- Catches the upper run of a rubber track when it hangs slack, before its guide horns strike the post below.
- Datum: the middle of the post's cap, top face. The cap is 46 × 46 mm.
- The track's steel cores pass 40 mm above the datum, 72 mm apart, and the run falls 4 degrees toward the rear.
- Guide horns hang on both sides, from 15 mm off the middle plane, and reach 17 mm below the cores.
- A taut track must not touch it; a sag of 10 mm is normal.
- Load: the free run's weight, about 50 N, with bounce on rough ground. The track moves both ways at up to 0.6 m/s.
- Mud, grit, water.
- Two per machine, 200 a year.

The cores can be allowed to rub, since they are steel; the band is rubber. The skid is therefore a blade standing between the horns. At 12 mm thick it leaves 9 on each side, and has enough edge to wear.

Its top is 25 mm above the cap, 15 below the cores, and slopes with the run. It stands near the middle of the free run, where a normal sag of 10 mm would use up the whole of a 10 mm gap, and a taut track would rub on it; 15 leaves about 5. Caught there, the horns still clear the cap by about 8 mm.

The sloping top is straight for about 90 mm, more than the 72 mm pitch, so at least one core always lies on it and the track doesn't drop between two. A ramp at each end falls 12 mm over 35 mm and lifts an incoming core in either direction, with a radius of 60 where it meets the top. Below, the blade narrows to the cap's 46 mm.

It is laser-cut from S235 plate, welded on and coated.

CAD program (CadQuery, mm):

```python
"""Track skid. Stands on the rear post's cap, between the horns. x runs rearward, y up; its top follows the top run. z = 0 is a side face of the blade, 6 mm off the cap's middle."""

import math
import cadquery as cq

SHEET = 3
TRACK_PITCH = 72
BAND, LUG_H = 14, 18
CORE_PROUD = 8
TEETH = 10
SPROCKET_R = TEETH * TRACK_PITCH / (2 * math.pi) - BAND / 2  # to the band's inner face
DRIVE_Y, DRIVE_Z = 98, 262
WHEEL_R = 80
IDLER_R = 125
WHEEL_Y = [268 + 275 * k for k in range(4)]
WHEEL_Z = LUG_H + BAND + WHEEL_R
ROLLER_Z = 276
IDLER_Y, IDLER_Z = 1349, LUG_H + BAND + IDLER_R
TURNS = [(DRIVE_Y, DRIVE_Z, SPROCKET_R), (WHEEL_Y[0], WHEEL_Z, WHEEL_R), (IDLER_Y, IDLER_Z, IDLER_R)]  # where the track turns
TUBE = (50, 50, 4)
TOP_TUBE = (50, 40, 3)
POST_Y = (293, 720, 1000)  # the skid stands on the last one
POST_Z = (WHEEL_Z + TUBE[1] / 2, ROLLER_Z - TOP_TUBE[1] / 2)
POST_CAP = TUBE[0] - TUBE[2]
SKID_L, SKID_T, SKID_RAMP, SKID_GAP = 180, 12, (35, 12), 15  # on the rear post, under the top run's cores: it catches a slack track, and clears a normal sag of 10


def polar(radius, degrees, centre=(0, 0)):
    return centre[0] + radius * math.cos(math.radians(degrees)), centre[1] + radius * math.sin(math.radians(degrees))


def runs(offset):
    """The front, ground and top run of a line that lies offset outside the track's inner face: start, end, and the angle of its outward normal."""
    found = []
    for (y0, z0, r0), (y1, z1, r1) in zip(TURNS, TURNS[1:] + TURNS[:1]):
        normal = math.degrees(math.atan2(z1 - z0, y1 - y0) - math.acos((r0 - r1) / math.hypot(y1 - y0, z1 - z0)))
        found.append((polar(r0 + offset, normal, (y0, z0)), polar(r1 + offset, normal, (y1, z1)), normal))
    return found


(y0, z0), _, normal = runs(-CORE_PROUD - SKID_GAP)[2]
slope, (ramp, drop), half, foot = math.tan(math.radians(normal + 90)), SKID_RAMP, SKID_L / 2, POST_CAP / 2
high = round(z0 + slope * (POST_Y[2] - y0) - POST_Z[1] - SHEET)
top = [(u, high + slope * u - down) for u, down in ((half, drop + 6), (half, drop), (half - ramp, 0), (ramp - half, 0), (-half, drop), (-half, drop + 6))]
skid = (
    cq.Workplane("XY")
    .polyline([(-foot, 0), (foot, 0), *top])
    .close()
    .extrude(SKID_T)
    .edges("|Z")
    .filter(lambda e: foot + 1 < abs(e.Center().x) < half - 1)
    .fillet(60)
)

result = skid
```
